Stiffen an engine bed. A single-cylinder engine with its pump, about 40 kg together, is bolted hard to an 8 mm plate and runs at 3,600 rpm. The plate alone would let it rock. Two stiffeners, one on each side of the engine, must keep the bed's natural frequency well above the 60 Hz of running.

The plate is welded under two frame rails that are 40 mm high, with 480 mm between their inner faces. Each rail is a 60 x 40 x 4 tube laid flat, and spans 840 mm between two cross members. These are the same tube, held by two track beams 930 mm apart, and the rails meet them 195 mm from the beams' centre lines. The plate's centre line crosses the rails 65 mm from the middle of that span, and its ends stop 10 mm short of the rails' outer faces. Its top is level with the rails' undersides. From its centre line it reaches 170 mm to each side, and the engine's feet take up the first 114. An oil cooler stands on one rail close to a stiffener's end, so nothing may rise above the rails.

The machine works outdoors, and 100 pieces are needed a year.

The rails' height is all the height there is, so I use it fully: a 60 x 40 x 4 tube in S235, laid flat, 40 high. Its top and bottom walls then meet those of the rails, and the rocking goes into the rails' walls instead of bending one face.

Over the 480 mm span its stiffness is 48 x 210,000 x 168,000 / 480³ = 15 kN/mm. With 20 kg on each rib that gives about 139 Hz on rigid rails.

But the rails give more than the ribs. The ribs meet them 325 and 195 mm from their nearer ends, and there each rail has only about 4.5 kN/mm if its ends can turn. In line with a rib's 15 kN/mm that leaves 3.5 kN/mm, or about 66 Hz. With the rails' ends held fast it would be about 109 Hz, and the welded ends lie somewhere between, as long as the cross members stand still. So the ribs alone do not keep the bed well above 60 Hz.

Before the bed is made, each rail needs a 60 x 8 mm flat, welded on edge under its outer edge, beside the plate's end, from cross member to cross member. That makes the rail six times as stiff, and gives about 111 Hz on rigid cross members, even if the rail's ends can turn. The flat leaves 2 mm beside the plate's end, which is then welded to the flat from below.

The cross members give as well. If their ends can turn, they have only about 5.4 kN/mm for each rail, and that brings the bed back to about 66 Hz. So each cross member needs a 60 x 8 mm flat too, welded on edge under its middle and 680 mm long, so that it clears the plates and wheels at the track beams. With all four flats the bed comes to about 95 Hz. The deck stands on the cross members too, so the real figure has to be measured.

The tube is sawn square to fit between the rails. With its middle 160 mm from the plate's centre line, it clears the engine's feet by 16 mm. Welding closes both ends, so a 5 mm vent is drilled in one side, 30 mm from an end.

CAD program (build123d, mm):

```python
"""Bed rib. The tube runs along z from one end; its 40 mm height lies along x."""

from math import copysign, radians, tan
from build123d import *

BASE_TUBE = (60, 40, 4, 6)
BED_TUBE = (40, 60, 4, 6)  # the base tube, drilled from its narrow side
VENT = 5  # vent of the tube, whose ends welding closes
RAIL_X = 270
HOSE_CLIP_TAP = 5
X, Y, Z = Vector(1, 0, 0), Vector(0, 1, 0), Vector(0, 0, 1)


def at(point, z_dir=Z, x_dir=None):
    """A place whose z axis points along z_dir."""
    return Location(Plane(Vector(point), x_dir=x_dir or (Y if abs(Vector(z_dir).X) > 0.9 else X), z_dir=z_dir))


def half_section(points):
    """A closed outline of (radius, height), ready to revolve about z."""
    with BuildSketch(Plane.XZ) as sketch:
        Polygon(*points, align=None)
    return sketch.sketch


def drilling(point, way, d, depth, tip=True):
    """The room that a twist drill leaves: full diameter to depth, then its point."""
    with BuildPart() as hole:
        revolve(half_section([(0, 0), (d / 2, 0), (d / 2, depth), (0, depth + tip * d / 2 / tan(radians(59)))]), Axis.Z)
    return hole.part.moved(at(point, way))


BED_RIB_L = 2 * RAIL_X - BASE_TUBE[0]
BED_RIB_HOLES = [(30, VENT, 8)]
section = BED_TUBE
length = BED_RIB_L
holes = BED_RIB_HOLES
edge = 0
taps = ()

w, h, wall, r = section
with BuildPart() as part:
    with BuildSketch():
        RectangleRounded(w, h, r)
        RectangleRounded(w - 2 * wall, h - 2 * wall, r - wall, mode=Mode.SUBTRACT)
    extrude(amount=length)
    if edge:
        chamfer(part.edges().filter_by(Plane.XY), edge)
    for z, d, depth in holes:
        add(drilling((0, copysign(h / 2, depth), z), Y * copysign(1, -depth), d, abs(depth)), mode=Mode.SUBTRACT)
    if taps:
        with Locations(*taps):
            Hole(HOSE_CLIP_TAP / 2, wall + 1)

result = part.part
```
